Grippers bolt to this piece under a picking robot's moving platform, and their air or vacuum passes through it. Zero is the platform's underside; up is positive.

The platform is 9 thick here. It has a 16 H7 bore, four 3.4 mm holes on a 25 circle at 45 degrees for M3 × 14 screws from above, and at (12.5, 0) a slot 3.04 wide and 5 deep for a 3 mm pin. A G1/8 push-in fitting, 14 across flats with 6 mm of thread, goes on top, clear of the screw heads.

The gripper has a spigot of 10, up to 3 long, four M3 screws on a 17.5 circle at 0 degrees, a 3 mm pin on the same circle at 45, and a G1/8 port thread. Its face should hang 15 to 25 below zero, clear of the ball joints. It weighs 1 kg with its load and is accelerated at 25 m/s². 200 a year.

One axis runs through stem, register and port, so this is a turned piece, in 7075 to keep M3 threads sound in thin sections.

A stem of 15.96 fills the platform's bore and rises to 22, which lifts the fitting above the screw heads. The flange is 34 across and 9 thick. Its M3 holes have 6 mm of thread and stay blind, with about 1 mm left under them. Below it a 24 mm nose carries the gripper's face at -21; that diameter just encloses the M3 holes on their 17.5 circle.

An 8.8 mm bore goes right through, and is threaded G1/8 for 8 mm at each end. At the bottom a 10 H7 register, 3 deep, comes first; it is wider than the thread, so the spigot and a port fitting can share the hole. Two reamed 3 mm holes take the pins, one toward the platform and one toward the gripper.

CAD program (build123d, mm):

```python
"""Tool boss. Here z = 0 lies 10 above the platform's underside, which is at z = -10; up is positive."""

import math
from functools import cache
from build123d import *

G18, G14 = 9.73, 13.16  # ISO 228 pipe threads
THREADS = {3: (0.5, 2.5), 4: (0.7, 3.3), 5: (0.8, 4.2), 6: (1, 5), 8: (1.25, 6.8), 12: (1.75, 10.2), 25: (1.5, 23.5), 32: (1.5, 30.5), G18: (0.907, 8.8), G14: (1.337, 11.8)}
LEAD_IN = 0.5
PILOT_PLAY = 0.04
LUG_W = 20
BOSS_D, BOSS_T, TOOL_D, TOOL_Z, STEM_D, STEM_TOP = 34, 9, 24, -31, 16, 12
BOSS_PCD, TOOL_PCD, TOOL_PILOT, TOOL_PILOT_L = 25, 17.5, 10, 3
TOOL_PIN_D = 3
TOOL_PIN_IN = 4
DOWN = (Align.CENTER, Align.CENTER, Align.MAX)


def polar(radius, angle):
    return radius * math.cos(math.radians(angle)), radius * math.sin(math.radians(angle))


def circle_of(pcd, count, start=45):
    return [polar(pcd / 2, start + k * 360 / count) for k in range(count)]


def at_height(points, z):
    return [(x, y, z) for x, y in points]


def corners(points):
    """A closed outline as (end, via) pairs: via is a point on an arc, or None for a line.
    A third number rounds that corner, or chamfers it if negative; a third pair is the via of an arc that ends there."""
    path = []
    for before, (x, y, *how), after in zip(points[-1:] + points, points, points[1:] + points[:1]):
        if not how or isinstance(how[0], tuple):
            path.append(((x, y), how[0] if how else None))
            continue
        here = Vector(x, y)
        back, on = (Vector(*before[:2]) - here).normalized(), (Vector(*after[:2]) - here).normalized()
        half = math.acos(back.dot(on)) / 2
        leg = how[0] / math.tan(half) if how[0] > 0 else -how[0]
        via = here + (back + on).normalized() * (how[0] / math.sin(half) - how[0])
        path += [(tuple(here + back * leg)[:2], None), (tuple(here + on * leg)[:2], tuple(via)[:2] if how[0] > 0 else None)]
    return [step for last, step in zip(path[-1:] + path, path) if math.dist(last[0], step[0]) > 1e-6]


def sketch(points, plane=Plane.XY):
    path = corners(points)
    edges = [Edge.make_three_point_arc(a, via, b) if via else Edge.make_line(a, b) for (a, _), (b, via) in zip(path[-1:] + path, path)]
    return plane * Face(Wire(edges))


def section(points):
    """Half of a round piece's section, as (radius, z), to revolve about z."""
    return sketch(points, Plane.XZ)


def drill_depth(size, thread):
    return thread + 3 * THREADS[size][0]


@cache
def tapped(size, thread):
    """A blind tapped hole down from z = 0, with the tap drill's run-on and point."""
    core, deep = THREADS[size][1] / 2, drill_depth(size, thread)
    return Solid.revolve(section([(0, 0), (size / 2, 0), (size / 2, -thread), (core, -thread), (core, -deep), (0, -deep - core * math.tan(math.radians(20)))]), 360, Axis.Z)


@cache
def reamed(d, deep):
    """A bore down from z = 0, with its lead-in."""
    return Solid.revolve(section([(0, 0), (d / 2 + LEAD_IN, 0), (d / 2, -LEAD_IN), (d / 2, -deep), (0, -deep)]), 360, Axis.Z)


FLIP = Rot(180, 0, 0)
BOSS_DOWEL_AT, TOOL_PIN_AT = polar(BOSS_PCD / 2, 0), polar(TOOL_PCD / 2, 45)
BOSS_HOLES = circle_of(BOSS_PCD, 4)
TOOL_HOLES = circle_of(TOOL_PCD, 4, 0)
THREAD_DEPTH = {"cover": 8.5, "earth": 7.5, "plug": 10, "rack": 12, "mount": 15, "retainer": 8.5, "tie": 16, "motor": 15, "brake": 9.5, "cap": 6, "encoder": 7, "tail": 9, "ball": 18, "boss": 6, "tool": 6, "port": 8}
BOSS_Z = -LUG_W / 2
BOSS_NOSE = [(0, TOOL_Z), (TOOL_D / 2, TOOL_Z, -1), (TOOL_D / 2, BOSS_Z - BOSS_T, 1), (BOSS_D / 2, BOSS_Z - BOSS_T, -1.5)]
BOSS_STEM = [(BOSS_D / 2, BOSS_Z, -LEAD_IN), ((STEM_D - PILOT_PLAY) / 2, BOSS_Z), ((STEM_D - PILOT_PLAY) / 2, STEM_TOP, -LEAD_IN), (0, STEM_TOP)]


@cache
def make_tool_boss():
    with BuildPart() as boss:
        revolve(section(BOSS_NOSE + BOSS_STEM), Axis.Z)
        Hole(THREADS[G18][1] / 2)  # air or vacuum passes from the fitting above to the G1/8 port below
        with Locations((0, 0, STEM_TOP)):
            Cylinder(G18 / 2, THREAD_DEPTH["port"], align=DOWN, mode=Mode.SUBTRACT)
        with Locations(*at_height(BOSS_HOLES, BOSS_Z)):
            add(tapped(3, THREAD_DEPTH["boss"]), mode=Mode.SUBTRACT)
        with Locations((*BOSS_DOWEL_AT, BOSS_Z), Pos(*TOOL_PIN_AT, TOOL_Z) * FLIP):
            add(reamed(TOOL_PIN_D, TOOL_PIN_IN + 1), mode=Mode.SUBTRACT)
        with Locations(Pos(0, 0, TOOL_Z) * FLIP):
            add(reamed(TOOL_PILOT, TOOL_PILOT_L), mode=Mode.SUBTRACT)
            Cylinder(G18 / 2, TOOL_PILOT_L + THREAD_DEPTH["port"], align=DOWN, mode=Mode.SUBTRACT)
            with Locations(*TOOL_HOLES):
                add(tapped(3, THREAD_DEPTH["tool"]), mode=Mode.SUBTRACT)
    return boss.part


result = make_tool_boss()
```
